In a progressive stamping die this plate lies between the punch holder, 250 x 305 mm, and the mild steel upper shoe, and keeps the punches' heads from hammering into the shoe at up to 100 strokes a minute. The hardest pressed spots are two piercing punches at (-55, ±35) from the centre, x along the strip, each pushing 18.6 kN through a 16 mm head with a 6.5 mm bore; a headless blanking punch hangs from two M8 screws at (55, ±36), whose heads have 15 mm holes in the shoe. Springs of 30.7 mm diameter pass through to the shoe at (±52, ±92), (±92, ±40) and (0, ±68), as do M10 screws at (±40, ±132) and (±105, ±88) and the 12 mm dowels that locate the holder at (0, ±100); 20 plates are needed a year.

Under a piercing punch's head the pressure is 18,600 N / 168 mm² = 111 MPa. Mild steel stands that once, but blow after blow would print the head into it and give the punch end play. A hard plate 14 mm thick spreads the force over a circle of about 40 mm, which leaves 15 MPa on the shoe.

It is milled and drilled from O1, hardened in oil, then ground on both faces so that all punches hang from one plane. Its outline is the holder's, 250 x 305 mm.

Nothing is located by this plate, so every hole is a clearance hole and none needs finishing after hardening: 13 mm for the 12 mm dowels, 11 mm for M10, 33 mm for the springs. There are no threads in it. The 9 mm holes at (55, ±36) are smaller than the shoe's 15 mm ones, so the blanking punch's screw heads seat on hard steel.

The part in CadQuery (millimetres):

```python
"""Punch backing plate."""

import cadquery as cq


def four(x, y):
    return [(-x, -y), (x, -y), (x, y), (-x, y)]


def two(x, y):
    return [(x, -y), (x, y)]


CLEAR = {8: 9, 10: 11, 12: 13.5}
EDGE = 1
FEED = 55
BLANK_X = FEED  # the blanking punch, one feed from the centre
PLATE_L = 305
BACKING_T = 14
PLATE_W = 250
STACK_SCREWS = four(40, 132) + four(105, 88)  # M10
STACK_DOWELS = two(0, 100)
DOWEL_D = 12
LOOSE = 1
PUNCH_SCREW_Y = 36
PUNCH_SCREWS = two(BLANK_X, PUNCH_SCREW_Y)
BOLTS = four(52, 92) + four(92, 40)
DIE_SPRINGS = BOLTS + two(0, 68)
SPRING_HOLE = 32


def slab(width, length, thickness, corner=EDGE):
    """A plate on z = 0 with its upright corners broken."""
    return (
        cq.Workplane("XY")
        .box(width, length, thickness, centered=(True, True, False))
        .edges("|Z")
        .chamfer(corner)
    )


plate = (
    slab(PLATE_W, PLATE_L, BACKING_T)
    .faces(">Z")
    .workplane(origin=(0, 0, 0))
    .pushPoints(DIE_SPRINGS)
    .hole(SPRING_HOLE + LOOSE)
    .pushPoints(STACK_SCREWS)
    .hole(CLEAR[10])
    .pushPoints(STACK_DOWELS)
    .hole(DOWEL_D + LOOSE)
    .pushPoints(PUNCH_SCREWS)
    .hole(CLEAR[8])
)

result = plate
```
